- Loose liner on which plates stand in a robot's serving tray. It keeps them from sliding and holds a spill of 0.75 litre on a level floor.
- The tray's flat floor is 449 × 383 mm between its rims. Its corners are rounded to 74 mm about centres at (±150, ±117) from the middle.
- The straight rims rise 9.5 mm above that floor, with an inside bend radius of 2.5 mm at their foot.
- Dishes weigh up to 10 kg in all, with up to two dinner plates among them, 245 mm across and 157 mm at the foot; the robot brakes at 1.2 m/s².
- Staff lift it out by hand to wash it, in hot water and detergent, and drop it back.
- Hot plates stand on it, and food touches it.
- 200 a year.

Heat, food and washing point to silicone. A lip all round makes the liner a shallow basin, which is pressed in one step between two heated plates.

The lip is 9 mm high, below the tray's 9.5 mm rim. With a floor 2 mm thick, 7 mm of depth remain over about 161,400 mm²: 1.13 litre, less 0.02 for the studs. Two dinner plates on the studs displace another 0.30 litre below the lip's edge. That leaves 0.81 litre, enough for the spill of 0.75. A lip of 8 mm would hold only about 0.7 litre round the same plates, and miss by about 0.05.

At its foot the mat measures 443 × 377 mm, which keeps it off the bend radius of the rims. The lip flares outward by 2 mm to nearly fill the tray at the top. That slope also lets the mat leave its mould.

Braking asks for a friction of only 1.2/9.81 = 0.12 under the plates. Studs of 9 mm diameter, staggered at 20 mm, lift the plates 0.8 mm above a film of liquid.

The part in build123d (millimetres):

```python
"""Tray mat."""

import math
from build123d import *

TRAY_W, TRAY_L, TRAY_R = 460, 394, 80  # the tray's outside, and the radius of its corners
PAN_T = 2.5
CAP_PROUD = 3
CAP_X, CAP_Y = TRAY_W / 2 - TRAY_R, TRAY_L / 2 - TRAY_R  # centre of a corner
PAN_R = TRAY_R - CAP_PROUD - 2 * PAN_T
MAT_T, MAT_GAP, STUD_PITCH, STUD_D, STUD_H = 2, 0.5, 20, 9, 0.8
MAT_LIP, MAT_FLARE = 9, 2  # the lip holds 0.75 litre round two dinner plates, and stays below the tray's rim
UP = (Align.CENTER, Align.CENTER, Align.MIN)
MAT_R = PAN_R - MAT_GAP


def stud_places():
    rise = STUD_PITCH * math.sin(math.radians(60))
    places = [((i + j % 2 / 2) * STUD_PITCH, j * rise) for j in range(-12, 13) for i in range(-12, 13)]
    return [(x, y) for x, y in places if math.hypot(max(abs(x) - CAP_X, 0), max(abs(y) - CAP_Y, 0)) < MAT_R - STUD_D]


def mat_body(inset):
    """The outside of the mat or, inset by its thickness, the room within its lip."""
    with BuildPart() as body:
        for z in (inset, MAT_LIP):
            r = MAT_R - inset + MAT_FLARE * z / MAT_LIP
            with BuildSketch(Plane.XY.offset(z)):
                RectangleRounded(2 * (CAP_X + r), 2 * (CAP_Y + r), r)
        loft(ruled=True)
    return body.part


with BuildPart() as mat:
    add(mat_body(0))
    add(mat_body(MAT_T), mode=Mode.SUBTRACT)
    with Locations(Plane.XY.offset(MAT_T)), Locations(*stud_places()):
        Cylinder(STUD_D / 2, STUD_H, align=UP)

result = mat.part
```
